- A bright rim that carries the logo on the front of a server bezel: an aluminium disc 24.8 mm in diameter and 0.5 thick, glued in.
- Datum: the disc's centre, on the bezel's flat front.
- The front wall is 1.6 mm thick, with a round seat 28.4 in diameter and 0.4 deep. Two 3.3 mm holes lie 7 either side and 10 below.
- From 2.5 below the centre upwards, the front leans back 35°. It ends at a window sill 3.5 above the centre; beyond that is open air.
- May stand 6 mm proud of the front.
- Handled now and then, indoors; must not come off from the front without force.
- Trim under 3 g need not be flame-rated.
- 100,000 a year.

A bright rim at this volume points to moulded ABS with chrome plating; plating-grade ABS takes chrome well. The part holds at most 2 cm³, about 2 g, so it needs no flame rating.

It is a hollow drum, 28 mm across and 2.2 mm proud, with a 1.6 mm skirt behind the face. The bezel's front is flat below the crease and leans away above it, so the skirt is cut to that profile with 0.15 mm to spare. Above the sill it runs on to 5.5 mm deep, past the sill's front edge, so no gap shows there.

The disc lies in a recess 0.6 mm deep. That puts its 0.5 mm thickness just below the rim, where a fingernail can't easily lift it.

Two 3 mm pegs pass through the wall and are melted into heads 4.6 mm wide. That needs no screws or clips. The pegs are masked during plating, since a chrome skin would stop them from forming heads.

The model, in FreeCAD:

```python
"""Badge holder. A drum, cut to sit over crease and sill; its two pegs are heat-staked behind the fascia.

Drawn as staked. As moulded, the pegs are straight and reach 2.8 mm past the wall, enough to fill the heads.
"""

from math import radians, tan
import FreeCAD as App
import Part
from FreeCAD import Vector

DEPTH = 29
WALL = 1.6
CREASE_Z = 17
LEAN = 35
DRAFT = 1
PLAY = 0.15
COATED_PLAY = 0.2
SEAT = 0.4  # depth of the badge's seat in the front wall
SILL_Z = 23
PLASTIC_T = 1.6
BADGE_D, BADGE_Z, BADGE_PROUD, BADGE_BACK = 28, 19.5, 2.2, 5.5
PLATE_D = 24.8
PLATE_SUNK = 0.6
PEG_X, PEG_DROP, PEG_D, STAKE_D, STAKE_H = 7, 10, 3, 4.6, 1.2
SLOPE = tan(radians(LEAN))

FRONT = Vector(0, -1, 0)
BACK = Vector(0, 1, 0)


def drafted(d, h, base, direction):
    """A round boss of diameter d at its base, narrowing by the draft over its height h."""
    return Part.makeCone(d / 2, d / 2 - h * tan(radians(DRAFT)), h, base, direction)


def slope_y(z):
    return (z - CREASE_Z) * SLOPE


sill = SILL_Z + 2 * PLAY - BADGE_Z

drum = drafted(BADGE_D, SEAT + BADGE_PROUD, Vector(0, SEAT, 0), FRONT)
drum = drum.makeFillet(0.6, [e for e in drum.Edges if e.BoundBox.YMax < 0])
plate_seat = Part.makeCylinder(
    PLATE_D / 2 + COATED_PLAY, PLATE_SUNK, Vector(0, PLATE_SUNK - BADGE_PROUD, 0), FRONT
)

# The rim's section is drawn at the bottom, where the fascia cuts it away, so the seam goes too.
rim_r = BADGE_D / 2
bore_r = rim_r - PLASTIC_T
narrowing = (BADGE_BACK - SEAT) * tan(radians(DRAFT))
rim = Part.Face(Part.makePolygon([
    Vector(0, SEAT, -rim_r),
    Vector(0, BADGE_BACK, -rim_r + narrowing),
    Vector(0, BADGE_BACK, -bore_r - narrowing),
    Vector(0, SEAT, -bore_r),
    Vector(0, SEAT, -rim_r),
])).revolve(Vector(0, 0, 0), BACK, 360)
fascia = Part.Face(Part.makePolygon([
    Vector(-BADGE_D, y, z)
    for y, z in [
        (SEAT, -BADGE_D),
        (SEAT, CREASE_Z + (SEAT + PLAY) / SLOPE - BADGE_Z),
        (slope_y(BADGE_Z + sill) - PLAY, sill),
        (DEPTH, sill),
        (DEPTH, -BADGE_D),
        (SEAT, -BADGE_D),
    ]
])).extrude(Vector(2 * BADGE_D, 0, 0))

pegs = [drafted(PEG_D, WALL - SEAT, Vector(x, SEAT, -PEG_DROP), BACK) for x in (-PEG_X, PEG_X)]
stakes = [drafted(STAKE_D, STAKE_H, Vector(x, WALL, -PEG_DROP), BACK) for x in (-PEG_X, PEG_X)]

result = drum.cut(plate_seat).multiFuse([rim.cut(fascia)] + pegs + stakes)
Part.show(result)
```
